Under the deck of an outdoor switch's hand mechanism hang a signal switch and its terminals. This part shields them from rain on all sides, and one person must be able to take it off without tools while the cable stays connected.

Datum: the deck's underside, on the mechanism's upright axis.

- Frame: an upright plate 112 wide, its outer face 37.5 behind the axis. Its floor reaches 37 in front of the axis, with its underside 229 down.
- Two M5 wing screws enter the frame from behind, 40 either side of the middle, 214 down.
- Foam 3 mm thick under the deck, cut to suit, is to be squeezed by 1 mm.
- A cable gland, 28 across corners, hangs from the floor; the cable leaves downward.
- An M12 stud for the mechanism's earth lead, 12 in front of the axis and 36 to one side, reaches 25 below the floor.
- Room: 56 in front of the axis, 73 to each side.
- 600 a year.

With the cable connected, a closed box could not come off. The cover is therefore a sleeve, open above and below, with a slot at the back: it slides down past the frame and its earth stud, then forward off the cable. It is folded from 1.5 mm DC01 sheet with four bends, which needs no press tool at 600 a year, and painted.

Outside it measures 78 x 118. Inside, that leaves 1.5 mm on each side of the frame and 0.5 in front of its floor. Two lips, 29 wide, lie on the frame's back and leave a 60 mm slot, ample for the gland. The earth stud stands outside the slot, in line with one lip, so the cover must come down 252 mm, below the stud's end, before it moves forward. The earth lead, bent in beside the cable, passes the slot with it. Each lip has a Ø6.5 hole for its wing screw.

The height is 248 mm. The upper rim sits 2 mm under the deck, so it sinks 1 mm into the foam, and the lower rim hangs 21 below the floor to shed drips. The lower rim and the lips' edges are broken by 0.4 mm for the hands. The upper rim stays square, to press on the foam with its full width.

The part in CadQuery (millimetres):

```python
"""Cover. z = 0 is its lower rim, 250 under the deck's underside, on the mechanism's axis; x points back, to the frame.
COVER_BOTTOM and COVER_SCREW_Z count from the deck's top, 3 above its underside."""

import cadquery as cq

EDGE_BREAK = 0.4  # on cut edges that a hand meets, where the piece is too large to tumble
DECK_T = 3
COVER, COVER_T, COVER_LIP, COVER_BOTTOM, COVER_SCREW_Y, COVER_SCREW_Z, COVER_HOLE = (78, 118), 1.5, 29, -253, 40, -217, 6.5
GASKET_T = 3
GASKET_SQUEEZE = 1


def cover_blank():
    x, y = COVER
    lip = y / 2 - COVER_LIP
    height = GASKET_SQUEEZE - GASKET_T - DECK_T - COVER_BOTTOM
    inside = (
        cq.Workplane("XY")
        .rect(x - 2 * COVER_T, y - 2 * COVER_T)
        .extrude(height)
        .edges("|Z")
        .fillet(COVER_T)
    )
    opening = cq.Workplane("XY").box(x, 2 * lip, height, centered=(False, True, False))
    holes = (
        cq.Workplane("YZ")
        .pushPoints([(s * COVER_SCREW_Y, COVER_SCREW_Z - COVER_BOTTOM) for s in (-1, 1)])
        .circle(COVER_HOLE / 2)
        .extrude(x)
    )
    return (
        cq.Workplane("XY")
        .rect(x, y)
        .extrude(height)
        .edges("|Z")
        .fillet(2 * COVER_T)
        .cut(inside)
        .cut(opening)
        .cut(holes)
    )


cover = cover_blank()
lip_x, lip_y = COVER[0] / 2, COVER[1] / 2 - COVER_LIP
lips = cover.edges("|Z").edges(
    cq.selectors.BoxSelector((lip_x - 0.1, -lip_y - 0.1, 0), (lip_x + 0.1, lip_y + 0.1, -COVER_BOTTOM))
)
result = cover.faces("<Z").edges().add(lips).chamfer(EDGE_BREAK)  # the upper rim keeps its full width for the gasket
```
